Last gear of a toy's foot drive, fixed on the wheel axle. Each toy has two, so 400,000 a year.

Measure along the axle from the face of its collar, which is 3.6 mm across. From there the steel axle has a knurled seat of 2.4 mm, 4.9 mm long, and then goes on at 2.0 mm. The gear goes on from that thin end and has to stop by itself in the right place.

It meshes with a 9-tooth pinion of module 0.5, 20°, shifted out by 0.35, on a centre distance of 8.75 mm. The ratio is 9:26. The pinion's teeth lie from 1.0 to 5.8 mm; at 5.8 mm its larger wheel begins. The gearbox floor is 7.1 mm from the axle.

It turns at 134 rpm, greased. When a child holds the wheels, the stalled motor puts 120 mN·m on it.

Stall sets the width. At a pitch radius of 6.5 mm, 120 mN·m is 18.5 N on a tooth. With a form factor near 0.3, a 4 mm face sees 18.5 / (4 x 0.5 x 0.3) = 31 MPa. A 2 mm face would see 62, about all that acetal has.

- The 26 teeth are shifted in by 0.35, which matches the pinion's shift and keeps the centre distance at 8.75 mm. The tips reach 6.83 mm and clear the floor.
- A hub 1.2 mm long meets the collar, so the press stops the gear with its teeth from 1.2 to 5.2 mm, inside the pinion's length and 0.6 mm from the larger wheel.
- The bore is 2.35 mm: free over the thin end, and 0.05 mm tight on the knurl. A lead-in at the hub starts it straight.
- It is moulded in acetal, which runs quietly with little grease. The gate sits in a 0.4 mm dish on the flat face, so its mark can't rub on the wheel beside it.

The model, in CadQuery:

```python
"""Axle gear. Passes free over the axle's thin end, and is pressed on until its hub meets the collar.
Z = 0 is the teeth's face on the hub's side, 1.2 mm from the collar's face, and Z points to the axle's thin end.
AXLE_GEAR_X and the last two figures of AXLE_COLLAR count from the axle's middle."""

import math
import cadquery as cq

DRAFT = 1
MODULE = 0.5
PRESSURE_ANGLE = 20
SHIFT = 0.35
BACKLASH = 0.1
AXLE_TEETH = 26
AXLE_SEAT_D = 2.4
AXLE_COLLAR = (3.6, -6.2, -5.2)
GATE_DISH = 0.4
KNURL_FIT = 0.05
AXLE_GEAR_X = -4
AXLE_FACE = 4


def polar(distance, angle):
    return distance * math.cos(math.radians(angle)), distance * math.sin(math.radians(angle))


def turned(profile):
    """A body of revolution from (radius, height) points."""
    return cq.Workplane("XZ").polyline(profile).close().revolve(360, (0, 0, 0), (0, 1, 0))


def half_tooth(teeth, shift, radius):
    """Half the angle that an involute tooth fills at this radius."""
    alpha = math.radians(PRESSURE_ANGLE)
    roll = math.acos(min(MODULE * teeth / 2 * math.cos(alpha) / radius, 1))
    return (math.pi / 2 + 2 * shift * math.tan(alpha) - BACKLASH / 2 / MODULE) / teeth + math.tan(alpha) - alpha - math.tan(roll) + roll


def gear_outline(teeth):
    """9-tooth pinions are shifted out; wheels are shifted in as far. A tooth points along X."""
    pitch = MODULE * teeth / 2
    root, tip = pitch + MODULE * (-SHIFT - 1.2), pitch + MODULE * (-SHIFT + 1)
    start = pitch * math.cos(math.radians(PRESSURE_ANGLE))
    middle = (start + tip) / 2
    a_start, a_middle, a_tip = (math.degrees(half_tooth(teeth, -SHIFT, r)) for r in (start, middle, tip))
    outline = cq.Workplane("XY").moveTo(*polar(root, a_start - 360 / teeth))
    for k in range(teeth):
        angle = 360 * k / teeth
        outline = (
            outline.lineTo(*polar(root, angle - a_start))
            .lineTo(*polar(start, angle - a_start))
            .threePointArc(polar(middle, angle - a_middle), polar(tip, angle - a_tip))
            .lineTo(*polar(tip, angle + a_tip))
            .threePointArc(polar(middle, angle + a_middle), polar(start, angle + a_start))
            .lineTo(*polar(root, angle + a_start))
        )
    return outline.close()


def hub_bore(d, low, high, lead=0.3):
    """A bore along Z with a lead-in at its low end, where its pin or shaft enters."""
    return turned(((0, low - 0.1), (d / 2 + lead + 0.1, low - 0.1), (d / 2, low + lead), (d / 2, high + 0.1), (0, high + 0.1)))


def gate_dish(face, inner, outer):
    return turned(((inner, face + 0.1), (inner + 0.3, face - GATE_DISH), (outer - 0.3, face - GATE_DISH), (outer, face + 0.1)))


hub = AXLE_GEAR_X - AXLE_COLLAR[2]
result = (
    gear_outline(AXLE_TEETH)
    .extrude(AXLE_FACE)
    .union(cq.Workplane("XY").workplane(invert=True).circle(2.6).extrude(hub, taper=DRAFT))
    .cut(hub_bore(AXLE_SEAT_D - KNURL_FIT, -hub, AXLE_FACE))
    .cut(gate_dish(AXLE_FACE, 2.2, 4.8))
)
```
